- Job: carries the end of a dog house's loose floor, at the foot of a gable wall, and gives that wall's inner uprights something to stand on.
- Datum: the underside of the wall's lowest board. The rail lies against that board's back and may not hang below it.
- Corner posts: inner faces 520 mm apart. The wall must drop in between them without force.
- Floor: underside at 10 mm, top at 21 mm. Its edge stops 20 mm from the board's back.
- Uprights, 18 mm deep, stand against the same board with their feet at 20 mm.
- Load: 450 N, spread along the rail by the floor's end board.
- Damp from the ground; the floor is lifted out for washing.
- 6,000 a year.

One strip can do both jobs if it is stepped. I mould it in cedar as an L: the lower 10 mm is 30 deep and forms the seat, and the upper 10 mm is 18 deep, like the uprights that stand on it.

The floor's edge stops 20 from the board, so it clears the step by 2 and bears on 10 mm of seat. That bearing is centred 7 mm out from the step. The grain runs lengthwise, so the lip bends across it, where wood is weak: 450 × 7 / (516 × 10² / 6) = 0.4 MPa, which is low.

The length is 516, leaving 2 mm at each post. The ends are sawn square, and the section is constant, so nothing is machined after the saw.

CAD program (OpenSCAD, mm):

```openscad
// Gable rail. y = 0 is the underside of the wall's lowest board, with y upward; z = 0 is that board's back, with the
// rail's depth along -z. LEG and FLOOR_Z are heights above the ground.

$fn = 96;

WIDTH = 600;
LEG = 64;
PLAY = 2;  // between each end and its corner post
POST = 40;
BATTEN = 18;
RAIL_H = 20;
FLOOR_Z = 85;
FLOOR_T = 11;
END_SEAT = 12;
INNER_X = WIDTH / 2 - POST - PLAY;
SEAT_Z = FLOOR_Z - FLOOR_T;

// An L, whose thickness changes at near.
function stepped(near, far, near_thick, far_thick) =
    [[0, 0], [0, -near_thick], [near, -near_thick], [near, -far_thick], [far, -far_thick], [far, 0]];

GABLE_RAIL_SECTION = stepped(SEAT_Z - LEG, RAIL_H, BATTEN + END_SEAT, BATTEN);

// A length of planed or moulded stock along x, centred.
module strip(section, length) {
    rotate([90, 0, 90])
        linear_extrude(height = length, center = true)
            polygon(section);
}

strip(section = GABLE_RAIL_SECTION, length = 2 * INNER_X);
```
